An M6 screw holds a soft plastic lid on an aluminium gear case, over a sponge gasket. Something must carry the screw's force past the plastic and set how far the gasket is squeezed.

Measured from the case's face, z = 0:
- the lid's top is at z = 13 mm, and its hole is 9 mm wide;
- the gasket's hole is 9.6 mm wide;
- the screw has a 12 mm pan head.

Requirements:
- Take the full clamp force between screw head and case.
- Stop the lid from rising above z = 13 mm.
- Stay in the lid when the screw is out.
- Withstand soil and hose water.
- 200 a year.

The screw's force should run through metal from head to case, so this is a flanged steel tube. Stainless 303 turns well from bar and stands the wet.

The tube is 13 mm long under its rim, which fixes the lid's height however hard the screw is tightened. The 12 mm rim matches the screw head and overlaps the 9 mm hole by 1.5 mm all round. It is 1 mm thick.

A 6.4 mm bore clears the M6 thread. With an outside of 9.05 mm, that leaves a wall of 1.3 mm. The extra 0.05 mm is a press fit that the plastic can yield to, and it keeps the sleeve in the lid. A 0.3 mm chamfer at the lower end starts it in the hole.

The part in build123d (millimetres):

```python
"""Cover sleeve. It stands on an ear of the case."""

from build123d import *

SLEEVE_PRESS = 0.05  # in plastic
EDGE = 0.3
COVER_Z = 13
EAR_SLEEVE = (9, 6.4, 12)
SLEEVE_RIM_T = 1
UP = (Align.CENTER, Align.CENTER, Align.MIN)
size = EAR_SLEEVE
length = COVER_Z

outside, bore, rim_d = size
with BuildPart() as part:
    Cylinder((outside + SLEEVE_PRESS) / 2, length, align=UP)
    chamfer(part.edges().group_by(Axis.Z)[0], EDGE)
    with Locations((0, 0, length)):
        Cylinder(rim_d / 2, SLEEVE_RIM_T, align=UP)
    Hole(bore / 2)

result = part.part
```
